Top cover for a 3U rack battery module, 2,000 a year. Other equipment sits right above it. Battery wiring at 240 V DC lies below, so it may come off only with a tool.

Datum: the module's front, its centreline, and the finished top, 132 mm above the underside.

- Outer width 433 mm. The cover starts at 34 mm from the front, and the module ends at 660.
- The case's side rims are 430.1 mm apart over their outer faces. They rise from 12.5 to 2.4 mm below the top.
- The rims have M3 threads 7.5 mm below the top, at 178, 378 and 578 mm from the front.
- The rear panel's outer face lies at 658.8 mm. It has one M3 thread on the centreline, 7.5 mm below the top.
- Frame, bulkhead and rear panel end 1.2 mm below the top.
- Nothing may project above the top or beyond the sides.
- The cover must be earthed through its fixings.

The frame and bulkhead leave exactly 1.2 mm above them, so the cover is 1.2 mm DC01. It is one punched and folded sheet, powder coated, with the faces at the screws masked so that they earth it.

Each side folds down into a 12.5 mm skirt that covers the rim and ends flush with the case below. The skirts' inner faces are 430.6 mm apart, which leaves 0.25 mm a side before painting and about 0.11 after.

At the back, only a tab 27 mm wide turns down over the panel. One screw there is enough to hold the edge, and a full-width skirt would cover the panel's upper edge for no gain. The tab's corners are cut off, as they stand on the outside.

All seven holes are countersunk 0.8 mm deep for M3 heads of 5.5 mm, so no head projects. With six screws in the sides and one behind, the cover can't be lifted without a screwdriver.

CAD program (OpenSCAD, mm):

```openscad
// Cover.

$fn = 96;

W = 433;
H = 132;
D = 660;
T = 1.2;  // sheet thickness
R = 1.2;  // inside bend radius
LAP = 14;
SINK_D = 5.5;
SINK_H = 0.8;
BEZEL = 34;
REAR = D - T;
SKIRT = 12.5;
TAB_W = 27;
COVER_SCREW_Z = 124.5;
COVER_SCREWS = [for (y = [178, 378, 578]) [y, COVER_SCREW_Z]];
eps = 0.01;

// Quarter circle about the centre of the bend
function arc(r, from, to) =
    [for (i = [0 : 24]) let (a = from + (to - from) * i / 24)
        [r * cos(a) - R - T, r * sin(a) - R - T]];

// Section of a bent sheet: outer corner at the origin, legs along -x and -y
module folded(across, down) {
    polygon(concat(
        [[-T, -down], [0, -down]],
        arc(R + T, 0, 90),
        [[-across, 0], [-across, -T]],
        arc(R, 90, 0)
    ));
}

// Top sheet with a skirt down each side
module sheet() {
    translate([0, REAR - R, 0])
        rotate([90, 0, 0])
            linear_extrude(REAR - R - BEZEL)
                for (s = [0, 1])
                    mirror([s, 0])
                        translate([W / 2, 0])
                            folded(W / 2, SKIRT);
}

// Rear tab, its lower corners chamfered 3 x 7
module tab() {
    intersection() {
        translate([-TAB_W / 2 - eps, D, 0])
            rotate([90, 0, 90])
                linear_extrude(TAB_W + 2 * eps)
                    folded(LAP, SKIRT + eps);
        translate([0, D + eps, 0])
            rotate([90, 0, 0])
                linear_extrude(LAP + 2 * eps)
                    polygon([
                        [-TAB_W / 2, eps],
                        [-TAB_W / 2, -SKIRT + 7],
                        [-TAB_W / 2 + 3, -SKIRT],
                        [TAB_W / 2 - 3, -SKIRT],
                        [TAB_W / 2, -SKIRT + 7],
                        [TAB_W / 2, eps]
                    ]);
    }
}

// Cutter that goes down from the sheet's face at z = 0
module countersink() {
    translate([0, 0, -T - eps])
        cylinder(h = T + 2 * eps, d = SINK_D - 2 * SINK_H);
    translate([0, 0, -SINK_H])
        cylinder(h = SINK_H + eps, r1 = SINK_D / 2 - SINK_H, r2 = SINK_D / 2 + eps);
}

difference() {
    union() {
        tab();
        sheet();
    }
    translate([0, 0, -H]) {
        for (s = [-1, 1], p = COVER_SCREWS)
            translate([s * W / 2, p[0], p[1]])
                rotate([0, s * 90, 0])
                    countersink();
        translate([0, D, COVER_SCREW_Z])
            rotate([-90, 0, 0])
                countersink();
    }
}
```
